Inside a strain wave reducer, a ball bearing is sprung oval by the cam it sits on. This is its inner ring. Heights are from its lower face.

- Cam: oval seat of 31.37 by 30.45 mm, 6.2 mm long, with a mean diameter of 30.91 mm ± 0.008 mm. A 34 mm flange closes its upper end.
- Thrust pulls the ring away from that flange, and nothing but the fit holds it. Every pair must be tight.
- Balls: 23 of 4 mm, on a 36 mm circle at 3.1 mm height. Before pressing, each has 0.015 mm of play across the two grooves, shared evenly between them.
- A ball cage turns round it, 33.4 mm in the bore.
- It turns with the cam at 2,000 rpm in grease, for 8,000 hours.
- Make 20,000 a year.

Ball contact over 8,000 hours asks for hardened 100Cr6. The ring is turned from tube, hardened and ground round; the cam gives it the oval, so no oval grinding is needed.

The wall has to be thin enough to spring. At 0.8 mm, a rise of 0.23 mm bends it to 210,000 × 0.4 × 3 × 0.23 / 15.85² = 230 MPa. The ring turns with the cam, so this stress stands still in it. A thicker wall would raise it in proportion.

The bore is 30.9 mm and may only come out smaller, by up to 0.008 mm. Even with the smallest cam, 0.002 mm of grip remains against the thrust.

The groove has a radius of 2.08 mm, slightly more than the ball's, and is 0.26 mm deep, which leaves 0.54 mm of steel under it. The outside is 32.5 mm and clears the cage. The ring is 6.2 mm wide and fills the seat. Chamfers at the bore's ends lead it onto the cam.

The model, in build123d:

```python
"""Inner race."""

from math import sqrt
from build123d import *

EDGE = 0.3
RACE_W = 6.2
RACE_EDGE = 0.2
INNER_RACE_BORE, INNER_RACE_D = 30.9, 32.5
BALL_D = 4
BALL_PCD = 36
GROOVE_R = 2.08
BALL_PLAY = 0.015  # across the grooves, of which the press fit leaves 0.01; set by the balls' grade


def race_groove(land_d):
    """Three points on a flexible race's ball groove: lower edge, bottom, upper edge."""
    side = 1 if land_d > BALL_PCD else -1
    bottom = (BALL_PCD + side * (BALL_D + BALL_PLAY)) / 2
    half = sqrt(GROOVE_R**2 - (GROOVE_R - abs(bottom - land_d / 2)) ** 2)
    return (land_d / 2, RACE_W / 2 - half), (bottom, RACE_W / 2), (land_d / 2, RACE_W / 2 + half)


land_d = INNER_RACE_D
back_d = INNER_RACE_BORE

# Drawn round, as ground, and so overlapping the cam that springs it oval: 32.97 by 32.05 outside.
# The chamfers at the bore's ends lead it onto the cam
land, back = land_d / 2, back_d / 2
corner = back + (RACE_EDGE if back < land else -RACE_EDGE)
low, bottom, high = race_groove(land_d)
with BuildPart() as race:
    with BuildSketch(Plane.XZ):
        with BuildLine():
            Polyline(low, (land, 0), (corner, 0), (back, EDGE), (back, RACE_W - EDGE), (corner, RACE_W), (land, RACE_W), high)
            ThreePointArc(low, bottom, high)
        make_face()
    revolve(axis=Axis.Z)

result = race.part
```
